The water pipes of a firefighting robot need threaded side ports for drains, a pressure sensor, sprinklers and a cooling hose. One port should suit them all; that makes 320 a year.

- Pipes: stainless, walls 2 to 4 mm, each with a 12 mm hole. One is a 30 mm square tube; the round ones are 20, 76.1 and 101.6 mm outside.
- Fittings: G1/4 with studs 11 mm long, sealed on the port's face by a washer 18.7 mm across and 1.5 mm thick. The sprinkler's stud enters 10 mm, give or take half a turn for its aim, and seals with a lock nut.
- Tightest place: under a pipe that runs 50 mm above a deck. A drain valve with a 9 mm head must screw out of the port there.
- Pressure: 1 MPa, and 1.5 MPa on test.
- Wet, and painted outside.

Pipe walls of 2 to 4 mm can't hold a G1/4 thread, so the thread moves into a boss welded on top. It is turned from 304 bar to match the pipes.

A spigot of 11.8 mm, 3 mm long, drops into the 12 mm hole and centres the boss while it is welded. The foot is flat. On round pipe the weld fills the wedge beside it, and the 20 mm pipe asks for the most filling.

The body is 20 mm across, which gives the 18.7 mm washer a full seat and leaves 3.4 mm of wall outside the thread. The thread is 12 mm deep; studs enter 10.7 at most.

Length is set from both sides. The drilled thread needs almost 20 mm. Under the low pipe, 50 less the valve's head and its 11 mm stud, which carries the washer, leaves 30 mm. At 24 mm both fit. A 7 mm bore carries the water through.

The part in build123d (millimetres):

```python
"""Port boss."""

from functools import cache
from math import radians, sin, tan
from build123d import *

UP = (0, 0, 1)
FORE = (1, 0, 0)
LEFT = (0, 1, 0)
CUT = Mode.SUBTRACT
G14, G212 = 13.157, 75.184  # ISO 228 pipe threads G1/4 and G2 1/2
PITCH = {3: 0.5, 4: 0.7, 5: 0.8, 6: 1, 8: 1.25, 10: 1.5, 12: 1.75, 16: 2, G14: 1.337, G212: 2.309}
CORE = {3: 2.5, 4: 3.3, 5: 4.2, 6: 5, 8: 6.8, 10: 8.5, 12: 10.2, 16: 14, G14: 11.8}
BOSS_L, BOSS_SPIGOT = 24, 12


def at(x, y, z, way=UP, across=None):
    """A place whose z points along way."""
    return Location(Plane((x, y, z), across or (FORE if abs(way[0]) < 0.9 else LEFT), way))


def face_of(edges, plane=Plane.XY):
    face = Face(Wire(edges))
    return plane * (face if face.normal_at().Z > 0 else -face)


def outline(corners, plane=Plane.XY):
    """A sketch through (u, v) or (u, v, corner radius)."""
    ends = []
    for before, (u, v, *r), after in zip([corners[-1], *corners], corners, [*corners[1:], corners[0]]):
        p = Vector(u, v)
        a, b = (Vector(*before[:2]) - p).normalized(), (Vector(*after[:2]) - p).normalized()
        half = radians(a.get_angle(b)) / 2
        ends.append((p + a * (r[0] / tan(half)), p + (a + b).normalized() * (r[0] / sin(half) - r[0]), p + b * (r[0] / tan(half))) if r else (p,))
    edges = []
    for this, following in zip(ends, [*ends[1:], ends[0]]):
        edges += [Edge.make_three_point_arc(*this)] if len(this) == 3 else []
        edges += [Edge.make_line(this[-1], following[0])] if (this[-1] - following[0]).length > 1e-6 else []
    return face_of(edges, plane)


def half_section(*corners):
    """The sketch of a turned piece, through (diameter, z) or (diameter, z, chamfer)."""
    points, flat = [], [Vector(c[0] / 2, c[1]) for c in corners]
    for k, c in enumerate(corners):
        near = (flat[k - 1], flat[(k + 1) % len(flat)])
        points += [flat[k] + (n - flat[k]).normalized() * c[2] for n in near] if len(c) == 3 else [flat[k]]
    return outline([(p.X, p.Y) for p in points], Plane.XZ)


def tapped(d, depth, *places):
    """Blind threads, drilled three pitches deeper."""
    core, deep = CORE[d], depth + 3 * PITCH[d]
    hole = Solid.revolve(half_section((0, 0), (d, 0), (d, -depth), (core, -depth), (core, -deep), (0, -deep - 0.3 * core)), 360, Axis.Z)
    add([place * hole for place in places], mode=CUT)


@cache
def make_port_boss():
    with BuildPart() as part:
        revolve(half_section((7, -3), (BOSS_SPIGOT - 0.2, -3, 0.4), (BOSS_SPIGOT - 0.2, 0), (20, 0, 0.5), (20, BOSS_L, 0.5), (7, BOSS_L)), Axis.Z)
        tapped(G14, 12, at(0, 0, BOSS_L))
    return part.part


result = make_port_boss()
```
